Operators look through a window to see whether a breaker's closing spring is charged. Your piece shows it: yellow in the window when charged, gone when the shaft has made half a turn.

Start from the left end face of the cam shaft, on its axis. The shaft is Ø20, with two M4 threads in its end, 5 above and below the axis. A Ø160 flywheel sits on it, flush with the end, and needs something to keep it from sliding off.

The window is 30 wide and 18 high. It lies in front of the shaft, in a panel whose back is 113 from the axis. Its centre is 24 above the axis and 19 inboard of the end face. Another indicator's arm swings 32 inboard. The shaft turns fast when the breaker closes. 200 a year.

The window lies in front of the flywheel's rim, so the indicator must reach round the wheel. An arm of 2 mm sheet is screwed to the shaft's end, and its tip is bent inboard to form the flag.

The flag's face is 93 mm from the axis, clear of the 80 mm rim and 20 mm behind the window. It is 24 mm high for a window of 18. Turning, its corners reach a radius of 100 mm, inside the panel's 113.

It ends 30.5 mm inboard, 1.5 short of the other arm, and so leaves a strip of 3.5 mm at the window's edge uncovered.

The arm's root is 24 mm wide. It laps the flywheel's face beyond the 20 mm shaft and keeps the wheel on.

DC01 is laser-cut, bent once and painted yellow.

The model, in CadQuery:

```python
"""Charged flag."""

import math
import cadquery as cq

SHEET = 2
FASCIA_Y = 10
CHARGED_Z = 999
CAM_AT = (125, 975)
MAIN_END = -64
CAM_END = -98
FLAG_SCREWS = [(0, -5), (0, 5)]


def flange(at, height, start, end, t):
    """A flange bent up from a sheet that lies on z = 0. Its outside faces right, at this x, and it runs from start to end."""
    r = t
    return (
        cq.Workplane("XZ", origin=(0, end, 0))
        .polyline([(at - r - t - 1, 0), (at, 0), (at, height), (at - t, height), (at - t, t), (at - r - t - 1, t)])
        .close()
        .extrude(end - start)
        .edges(cq.selectors.NearestToPointSelector((at, (start + end) / 2, 0)))
        .fillet(r + t)
        .edges(cq.selectors.NearestToPointSelector((at - t, (start + end) / 2, t)))
        .fillet(r)
    )


def flag(reach, height, length):
    """An arm on a shaft's left end, with its flag bent up."""
    half = math.copysign(12, height)
    arm = (
        cq.Workplane("XY")
        .polyline([
            (-12, -half),
            (12, -half),
            (reach - 14, height - half),
            (reach - 4, height - half),
            (reach - 4, height + half),
            (reach - 14, height + half),
            (-12, half),
        ])
        .close()
        .extrude(SHEET)
        .edges("|Z")
        .edges(cq.selectors.BoxSelector((-13, -13, -1), (13, 13, SHEET + 1)))
        .fillet(8)
    )
    return arm.union(flange(reach, length, height - 12, height + 12, SHEET))


def make_charged_flag():
    """Fitted upside down, so that its flag lies over the flywheel's rim; it ends short of the other indicator's arm.
    x points to the window, y down and z inboard. z = 0 is the arm's outer face, 2 outside the shaft's end face."""
    arm = flag(CAM_AT[0] - FASCIA_Y - 22, CAM_AT[1] - CHARGED_Z, MAIN_END - CAM_END - 1.5)
    screws = cq.Workplane("XY").pushPoints(FLAG_SCREWS).circle(4.5 / 2).extrude(SHEET)
    return arm.cut(screws)


result = make_charged_flag()
```
